Two free-swinging blades must be carried by a toy drone's rotor shaft, 7 mm from its axis on opposite sides. Heights are from the top face of the shaft's upper bush, which is 4 mm across. The shaft's knurled end is 1.3 mm in diameter and stops at 3.8 mm; end play is set at 0.1 mm. Blade roots are 2.2 mm thick with 3 mm eyes, and the blades droop 5.4 mm below the middle of their roots over an arm whose top lies at -1 mm. A plate above holds the blades down. It has locating holes of 1.7 mm, 0.8 deep, over both pivots, and one central 1.4 x 4 screw whose head seats 1 mm above the plate's underside. At 7,800 rpm each blade, about 0.5 g, pulls outward with 10 N; lift is 0.4 N and torque 4 mN·m. Four per craft make 1,200,000 a year.

One ABS moulding combines shaft seat, deck and both pivots, which suits the volume and keeps the rotor light.

The deck stands 5.5 mm above the bush, so the drooping blades pass about 2 mm over the arm. The posts rise 2.4 mm from it and leave the roots 0.2 mm of end play. Each post is 2.8 mm thick. Even as a free cantilever it sees 10 N x 1.2 mm / 2.2 mm³ = 5.5 MPa, and the plate steadies its top through a 1.6 mm spigot.

A central post carries the plate. Its 1.1 mm pilot runs down to the shaft's end and gives the screw 3 mm of thread.

The 1.28 mm bore presses on the knurl over 3 mm, between the lead-ins. A tighter bore could crack the ABS, so the grip must be proved by pull tests. Only a 3.6 mm collar can touch the bush, which keeps friction low.

CAD program (CadQuery, mm):

```python
"""Lower hub. Heights here are from the arm's top, 1 mm below the top face of the upper bush."""

import math
import cadquery as cq

LIGHT_PRESS = 0.02
LEAD_IN = 0.3
SMALL_PILOT = 1.1
CROWN_TOP = 1
WHEEL_HUB = 3.6
END_PLAY = 0.1  # set with a shim as the hub is pressed on, the arm still open and the shaft's head on an anvil
SHAFT_END_D = 1.3
SHAFT_TOP = 4.8
HUB_L, HUB_W, HUB_TOP, HUB_PLATE_T, HUB_DECK, HUB_DECK_T = 21.4, 7.4, 11, 2.1, 6.5, 1.5
HUB_STEM = 5.6
HUB_POST = 4.2
PIVOT_R = 7
PIVOT_D = 2.8
SPIGOT_D = 1.6
SPIGOT_H = 0.7


def turned(profile, at=(0, 0)):
    """A profile of (radius, height) revolved about an upright axis."""
    return cq.Workplane("XZ", origin=(at[0], at[1], 0)).polyline(profile).close().revolve(360, (0, 0), (0, 1))


def bore(at, d, mouth, end, lead=LEAD_IN):
    """A straight cored hole with a lead-in at its mouth."""
    way = math.copysign(lead, end - mouth)
    return turned([(0, mouth), (d / 2 + lead / 2, mouth), (d / 2, mouth + way), (d / 2, end), (0, end)], at)


foot, top, collar = CROWN_TOP + END_PLAY, HUB_TOP - HUB_PLATE_T, WHEEL_HUB / 2  # only the collar touches, on the bush
hub = (
    cq.Workplane("XY")
    .workplane(offset=HUB_DECK - HUB_DECK_T)
    .slot2D(HUB_L - 0.4, HUB_W - 0.4)
    .extrude(HUB_DECK_T)
    .faces("<Z")
    .edges()
    .chamfer(0.5)
)
hub = hub.union(turned([(0, foot), (collar, foot), (HUB_STEM / 2 - 0.3, foot + 0.3), (HUB_STEM / 2, HUB_DECK - HUB_DECK_T), (HUB_POST / 2, HUB_DECK), (HUB_POST / 2 - 0.05, top), (0, top)]))
for side in (1, -1):
    hub = hub.union(turned([(0, HUB_DECK), (PIVOT_D / 2, HUB_DECK), (PIVOT_D / 2, top - 0.2), (PIVOT_D / 2 - 0.2, top), (SPIGOT_D / 2, top), (SPIGOT_D / 2 - 0.05, top + SPIGOT_H), (0, top + SPIGOT_H)], (side * PIVOT_R, 0)))
hub = hub.cut(bore((0, 0), SHAFT_END_D - LIGHT_PRESS, foot, SHAFT_TOP, 0.4))
hub = hub.cut(bore((0, 0), SMALL_PILOT, top, SHAFT_TOP))

result = hub
```
